This shaft joins two rocking arms of a wire cutter, one between the side plates and one outside. From the middle between the plates, its two 50 x 90 x 20 mm bearings lie from 180 to 200 mm on either side; the inner arm's hub, 55 mm bore with one 16 x 10 mm key, reaches from 10.3 to 120.3 mm toward the near side, and the outer arm's hub, 48 mm bore with two opposite 14 x 9 mm keys, one of them in line with the inner hub's, from 212 to 309 mm, held on by a disc and an M12 screw. It swings 36 degrees 23 times a minute, carries up to 1.15 kN m between the hubs, a side pull of 7.5 kN at 266 mm and the inner arm's force of 8.3 kN, which acts 5 mm to the far side of the middle, and ten a year are needed.

Everything slides on from the ends, so the diameters step down outward from one collar. The collar is 62 mm and ends at 10.3 mm, where it stops the inner hub. The hub's seat is 55 mm, the bearings' seats are 50 mm against 55 mm shoulders, and the outer seat is 48 mm, so that the near bearing passes over it.

I turn it from C45, mill the keyways and grind the seats to k6. The weakest place in torsion is the outer seat with its two 5.5 mm keyways. Taking only the 37 mm core, 16 x 1.15 kN m/(π x 37³) gives 116 MPa. The side pull bends the same core most at the keyways' inner end, 216 mm out, with 7.5 x 50 = 375 N m, or 75 MPa. With the torsion that makes √(75² + 3 x 116²) = 214 MPa, and normalised C45 yields at 305 MPa. Where the inner hub's keyway begins, 15 mm out, both forces together bend the shaft with at most 8.3 x 195/380 x 205 + 7.5 x 76 x 205/380 = 1180 N m. On the 49 mm that the keyway leaves, this is 102 MPa, with hardly any torque yet, so the outer seat stays the weakest place.

The keyways are 100 mm long for the inner hub and 90 mm for the outer. The near end is tapped M12, 28 mm deep.

CAD program (FreeCAD, mm):

```python
"""Rocker shaft."""

import FreeCAD as App
import Part
from FreeCAD import Vector

PITCH = {3: 0.5, 4: 0.7, 5: 0.8, 6: 1, 8: 1.25, 10: 1.5, 12: 1.75, 16: 2}
ARM_SEAT = 48
MAIN_SEAT = 50
INNER_SEAT = 55
SHAFT_COLLAR = 62
KEY = {25: (8, 7, 4, 3.3), 40: (12, 8, 5, 3.3), 45: (14, 9, 5.5, 3.8), 48: (14, 9, 5.5, 3.8), 55: (16, 10, 6, 4.3)}  # DIN 6885: width, height, depth in shaft, in hub
BEARING = {6203: (17, 40, 12), 6205: (25, 52, 15), 6208: (40, 80, 18), 6210: (50, 90, 20), 61830: (150, 190, 20)}
TIGHT = 0.01
PLAY = 0.1
EDGE = 0.8  # lead-in chamfer of turned pieces
OUTER = 200
CHAIN_LANE = -75
HUB_L = 72
INNER_HUB_L = 90
ARM_T = 20
SLOTTED_T = 25
BUSH_L = 30
CRANK_Y = 231
PIN_L = BUSH_L + 2 * PLAY
SLOTTED_Y = CRANK_Y + ARM_T + PIN_L + 3
CLUTCH_HUB = 50
STRAP_LANE = CHAIN_LANE + CLUTCH_HUB + PIN_L
LIFT_LANE = STRAP_LANE - BEARING[61830][2] / 2
ROCKER_LANE = LIFT_LANE + PIN_L / 2
SEAT_6210, SEAT_END = OUTER - BEARING[6210][2], OUTER + 2  # beyond a bearing's seat the shaft is thinner, so that the bearing slides up to it
ROCKER_SHAFT = (-OUTER, [(MAIN_SEAT + TIGHT, -SEAT_6210), (INNER_SEAT, ROCKER_LANE - 20), (SHAFT_COLLAR, ROCKER_LANE), (INNER_SEAT + TIGHT, SEAT_6210), (MAIN_SEAT + TIGHT, SEAT_END), (ARM_SEAT + TIGHT, SLOTTED_Y + SLOTTED_T)])
ROCKER_KEYS = [(INNER_SEAT, ROCKER_LANE + (ARM_T + INNER_HUB_L) / 2, 100), (ARM_SEAT, SLOTTED_Y + (SLOTTED_T - HUB_L) / 2, 90)]


def skin(start, steps):
    """(radius, z) along a stepped diameter, with every outer edge chamfered."""
    points, z = [], start
    for k, (d, end) in enumerate(steps):
        for at, other, inward in ((z, k - 1, 1), (end, k + 1, -1)):
            drop = (d - steps[other][0]) / 2 if 0 <= other < len(steps) else 2 * EDGE
            size = EDGE if drop >= 2 * EDGE else drop / 3
            points += [(d / 2 - size, at), (d / 2, at + inward * size)][::inward] if drop > 0 else [(d / 2, at)]
        z = end
    return points


def turned(start, steps):
    """A turned piece, revolved from its half section."""
    corners = [(0, start), *skin(start, steps), (0, steps[-1][1]), (0, start)]
    section = Part.Face(Part.makePolygon([Vector(r, 0, z) for r, z in corners]))
    return section.revolve(Vector(0, 0, 0), Vector(0, 0, 1), 360)


def tapped(piece, top, size, depth):
    """Blind thread down from the top, with the core hole three pitches deeper."""
    core = round(size - PITCH[size] + 0.01, 1)
    for d, deep in ((size, depth), (core, depth + 3 * PITCH[size])):
        piece = piece.cut(Part.makeCylinder(d / 2, deep, Vector(0, 0, top - deep)))
    return piece


def shaft_keyways(piece, keys):
    for d, middle, length in keys:
        width, height, depth, _ = KEY[d]
        r = width / 2
        low, high = middle - length / 2 + r, middle + length / 2 - r
        for side in (1, -1)[:1 + (d == ARM_SEAT)]:
            x = side * (d / 2 - depth)
            slot = Part.Wire([
                Part.LineSegment(Vector(x, r, low), Vector(x, r, high)).toShape(),
                Part.Arc(Vector(x, r, high), Vector(x, 0, high + r), Vector(x, -r, high)).toShape(),
                Part.LineSegment(Vector(x, -r, high), Vector(x, -r, low)).toShape(),
                Part.Arc(Vector(x, -r, low), Vector(x, 0, low - r), Vector(x, r, low)).toShape(),
            ])
            piece = piece.cut(Part.Face(slot).extrude(Vector(side * height, 0, 0)))
    return piece


shape = ROCKER_SHAFT
keys = ROCKER_KEYS

piece = turned(*shape)
piece = shaft_keyways(piece, keys)
piece = tapped(piece, shape[1][-1][1], 12, 28)

result = piece
Part.show(result)
```
